- Job: the front block of an air cylinder. It holds the rod's bushing, stops the piston and feeds air round the rod.
- Datum: the face toward the piston. A retainer plate covers the opposite face, 38.1 mm away.
- Section: 50.8 mm square. Four 6.35 mm clamping rods on a 36.3 mm square.
- Barrel: 38.1 mm bore, 44.45 mm outside, bearing 5 mm inside the datum with 35 kN. O-ring 34.5 × 1.8 mm inside it.
- Bumper: 20 × 32 × 8 mm, 1.6 mm proud, taking 13 kN. Air must reach the whole resting piston.
- Rod: 15.875 mm.
- Bushing, from the retainer face: collar 33.25 × 7.75 mm with an O-ring, then 28.55 mm down to 12.5 mm. It must float.
- Port: 1/4 NPT in one side, 16.3 mm from the datum, 17.2 bar.
- 1,200 a year.

Two deep sets of bores meet in this block, one from each end. Square 6061-T6 bar, milled and black anodised, suits both.

From the front, a 33.4 mm bore 8 mm deep takes the bushing's collar, and a 28.7 mm step reaches 13 mm. That leaves the bushing 0.15 mm of play across its diameters and 0.25 mm along the axis. A 30 degree mouth eases its O-ring in.

From the back, a 38 mm spigot in a 5 mm groove centres the barrel and carries its O-ring. The bumper has a 32.4 mm recess, with crossed slots beneath that lead air to its rim.

The side port breaks into a 20 mm bore, where air flows through a 2.1 mm wide ring round the rod.

The model, in CadQuery:

```python
"""Head."""

from math import radians, tan
import cadquery as cq

INCH = 25.4
EDGE = 0.4  # edge break of the machined pieces
LEAD_IN = 0.5
DRILL_POINT = 140
PORT_THREAD = 13.1  # in the port it tapers 1 in 16, from 13.6 to 12.7; it is drawn parallel at the mean
BLOCK = 2 * INCH
HEAD_L = 1.5 * INCH
TIE_SQUARE = 1.43 * INCH  # NFPA tie-rod pattern
TIE_HOLE = 6.6
GROOVE_ID, GROOVE_OD, GROOVE_DEPTH = 38, 45, 5  # the barrel bears on its floor; its inner wall is the spigot that centres the barrel
TIE_RELIEF = 8  # opens the groove's wall where a tie rod passes
END_GLAND_D, END_GLAND_W, END_GLAND_AT = 35.4, 2.4, 1.2  # round the spigot: the ring is stretched 2.6% and squeezed 23%
END_GLAND_CUTTER = 6  # the T-slot cutter also relieves the groove's outer wall
BUMPER_OD = 32
BUMPER_T = 8
BUMPER_PROUD = INCH / 16
RECESS_D, RECESS_DEPTH = BUMPER_OD + 0.4, BUMPER_T - BUMPER_PROUD  # the bumper's seat, with room to bulge
VENT_W, VENT_L, VENT_DEPTH = 3, 33, RECESS_DEPTH + 1.5  # two crossed slots lead the air under the bumper to the whole face of the resting piston
HEAD_PORT = 16.3
PORT_DRILL = 11.4  # the thread's minor diameter at the mouth; the mill doesn't tap the usual 7/16 in hole
PORT_DEPTH, PORT_DRILL_DEPTH = 19.4, 22  # tapped to gauge, right through the wall: 15 of full thread, where a fitting needs 10.2
HEAD_BORE = 20  # air passes between it and the rod
COLLAR_BORE, COLLAR_BORE_DEPTH = 33.4, 8
NOSE_BORE, TAIL_BORE_DEPTH = 28.7, 13
TIE_SPOTS = [(x * TIE_SQUARE / 2, y * TIE_SQUARE / 2) for x, y in ((1, 1), (-1, 1), (-1, -1), (1, -1))]


def turned(points):
    """Revolves the outline of (diameter, z) points about z."""
    outline = cq.Workplane("XZ").polyline([(d / 2, z) for d, z in points]).close()
    return outline.revolve(360, (0, 0, 0), (0, 1, 0))


def ring(inner, outer, z, width):
    return turned([(inner, z), (outer, z), (outer, z + width), (inner, z + width)])


def tapped_hole(thread, depth, drill, drill_depth):
    """What a drill and tap take out, from z = 0 down."""
    point = drill / 2 / tan(radians(DRILL_POINT / 2))
    return turned([(0, 0), (thread, 0), (thread, -depth), (drill, -depth), (drill, -drill_depth), (0, -drill_depth - point)])


def square_block(length):
    """A length of the 2 in square section with its four tie-rod holes."""
    return (
        cq.Workplane("XY")
        .box(BLOCK, BLOCK, length, centered=(True, True, False))
        .edges("|Z").chamfer(EDGE)
        .faces("<Z or >Z").edges().chamfer(EDGE)
        .cut(cq.Workplane("XY").pushPoints(TIE_SPOTS).circle(TIE_HOLE / 2).extrude(length))
    )


def end_block(length, port):
    """The block without the stepped bore along its axis. The barrel meets the face at z = 0, and the port faces +x."""
    block = (
        square_block(length)
        .cut(turned([(GROOVE_ID - 2 * EDGE, 0), (GROOVE_OD, 0), (GROOVE_OD, GROOVE_DEPTH), (GROOVE_ID, GROOVE_DEPTH), (GROOVE_ID, EDGE)]))
        .cut(ring(END_GLAND_D, END_GLAND_D + 2 * END_GLAND_CUTTER, END_GLAND_AT, END_GLAND_W))
        .cut(cq.Workplane("XY").pushPoints(TIE_SPOTS).circle(TIE_RELIEF / 2).extrude(GROOVE_DEPTH))
        .cut(cq.Workplane("XY").circle(RECESS_D / 2).extrude(RECESS_DEPTH))
    )
    for turn in (45, -45):
        block = block.cut(cq.Workplane("XY").slot2D(VENT_L, VENT_W, turn).extrude(VENT_DEPTH))
    port_hole = tapped_hole(PORT_THREAD, PORT_DEPTH, PORT_DRILL, PORT_DRILL_DEPTH)
    return block.cut(port_hole.rotate((0, 0, 0), (0, 1, 0), 90).translate((BLOCK / 2, 0, port)))


mouth = [(COLLAR_BORE + 2 * LEAD_IN, 0), (COLLAR_BORE, LEAD_IN / tan(radians(30)))]  # eases the O-ring in
steps = [(COLLAR_BORE, COLLAR_BORE_DEPTH), (NOSE_BORE, COLLAR_BORE_DEPTH), (NOSE_BORE, TAIL_BORE_DEPTH),
         (HEAD_BORE, TAIL_BORE_DEPTH), (HEAD_BORE, HEAD_L), (0, HEAD_L)]
bore = turned([(d, HEAD_L - depth) for d, depth in [(0, 0), *mouth, *steps]])

result = end_block(HEAD_L, HEAD_PORT).cut(bore)
```
